Loose heat block for a dry bath: it stands on a flat tray at up to 100 °C and passes the heat to closed sample tubes of two sizes.

- Room in the well: 106 × 69 mm.
- Tubes at once: at least 12 of 1.5 ml (body 10.8 mm, rim 13 mm, 41.5 mm long over the cap) and 12 of 0.5 ml (7.9, 10 and 31.5 mm). Their lower ends taper at 9.5° to the axis. Over tab and hinge, their snap caps are 16.5 and 13.5 mm long.
- One flat warm plate rests on all the caps, here and in a second block that shares the well. Both kinds must end level with the caps there, 47.5 mm above the tray; a rim round the well stands 45 mm above it.
- Users lift the block out on a rod with an M5 end 9 mm long; it should hang level.
- Two places for a 5 mm thermometer probe, at least 20 mm deep.
- Washed in water, wiped with 70% ethanol.
- Mass 0.7 kg at most; 2,000 a year.

Level caps settle the depths. In a block 38 mm high, bores 32 and 22 mm deep bring both kinds of cap to 47.5 mm above the tray: 38 − 32 + 41.5 and 38 − 22 + 31.5.

The block is 105 × 68 mm, which leaves 1 mm of play in the well. It takes 20 large and 14 small tubes in alternating columns. One small bore is left out in the middle for the M5 thread, so the block hangs level. Rows 13.5 mm apart keep the 13 mm rims 0.5 mm clear of each other. The caps' tabs and hinges reach further, so the tubes are put in with these slantwise, about 55° off the line of the columns. The outer wall is then 34 − 27 − 5.6 = 1.4 mm thick below the chamfered mouths.

Bores of 11.2 and 8.1 mm leave 0.2 and 0.1 mm of air round the tubes, and their floors are coned to match.

I mill it from 6061 aluminium, which conducts well, and anodise it for washing. About 211 cm³ × 2.7 g/cm³ gives 0.57 kg; brass would weigh 1.8 kg. Two holes, 25 mm deep, are for the thermometer. At 5 mm they would leave its 5 mm probe no play, and anodising would narrow them further, so they are drilled to 5.2 mm, which leaves about 0.1 mm of air round the probe.

The model, in CadQuery:

```python
"""Heat block. Its top face is at z = 0, and the tray on which it stands at z = -38."""

from math import cos, radians, sin, tan
import cadquery as cq

BLOCK = (105, 68, 38)
COLUMN = 14.5
FRONT_ROW = 13.5
BORE_15, BORE_05, TAPER, LEAD_IN = (11.2, 3), (8.1, 2.5), 9.5, 0.5  # holes for 1.5 and 0.5 ml tubes: diameter, tip radius
DEPTH_15, DEPTH_05 = 32, 22  # both kinds of cap end level, above the rim round the well, so that the plate bears on each
PROBE_D, PROBE_DEPTH, LIFTER_DEPTH = 5.2, 25, 11  # the probe is 5 mm, and anodising narrows its hole
TAP_RUNOUT = 2.5


def drilled(d, depth):
    """A hole that ends in the drill's point, down from z = 0."""
    point = d / 2 / tan(radians(59))
    return (
        cq.Workplane("XZ")
        .polyline([(0, 0), (d / 2, 0), (d / 2, -depth), (0, -depth - point)])
        .close()
        .revolve(360, (0, 0, 0), (0, 1, 0))
    )


def tapped(d, core, depth):
    return drilled(core, depth + TAP_RUNOUT).union(cq.Workplane("XY").circle(d / 2).extrude(-depth))


def cone_top(d, tip):
    """Height above the tip at which a tube's cone reaches its full diameter."""
    return tip * (1 - sin(radians(TAPER))) + (d / 2 - tip * cos(radians(TAPER))) / tan(radians(TAPER))


def tube_shape(d, tip, height):
    """Round tip, cone, barrel and lead-in, standing on z = 0."""
    touch = tip * cos(radians(TAPER)), tip * (1 - sin(radians(TAPER)))
    half = radians(90 - TAPER) / 2
    return (
        cq.Workplane("XZ")
        .moveTo(0, 0)
        .threePointArc((tip * sin(half), tip * (1 - cos(half))), touch)
        .lineTo(d / 2, cone_top(d, tip))
        .lineTo(d / 2, height - LEAD_IN)
        .lineTo(d / 2 + LEAD_IN, height)
        .lineTo(0, height)
        .close()
        .revolve(360, (0, 0, 0), (0, 1, 0))
    )


def wells(columns, rows, pitch):
    """Places of the bores; the block's middle is kept for the lifter."""
    return [(c * COLUMN, (r - (rows - 1) / 2) * pitch) for r in range(rows) for c in columns if c or 2 * r != rows - 1]


FRONT_BLOCK = ([(BORE_15, DEPTH_15, wells((-3, -1, 1, 3), 5, FRONT_ROW)), (BORE_05, DEPTH_05, wells((-2, 0, 2), 5, FRONT_ROW))],
               [(s * 2.5 * COLUMN, -s * FRONT_ROW / 2) for s in (-1, 1)], (0, 0))
BLOCK_R, BLOCK_CHAMFER, LIFTER_M, LIFTER_CORE = 2.5, 0.4, 5, 4.2


def at_places(tool, places):
    """Copies of a tool at the given places."""
    shape = tool.val()
    return cq.Workplane("XY").pushPoints(places).eachpoint(lambda loc: shape.moved(loc))


def make_block(bores, probes, lifter):
    block = (
        cq.Workplane("XY")
        .rect(*BLOCK[:2])
        .extrude(-BLOCK[2])
        .edges("|Z")
        .fillet(BLOCK_R)
        .faces("|Z")
        .edges()
        .chamfer(BLOCK_CHAMFER)
    )
    for (d, tip), depth, places in bores:
        bore = tube_shape(d, tip, depth).translate((0, 0, -depth))
        block = block.cut(at_places(bore, places))
    block = block.cut(at_places(drilled(PROBE_D, PROBE_DEPTH), probes))
    return block.cut(at_places(tapped(LIFTER_M, LIFTER_CORE, LIFTER_DEPTH), [lifter]))


result = make_block(*FRONT_BLOCK)
```
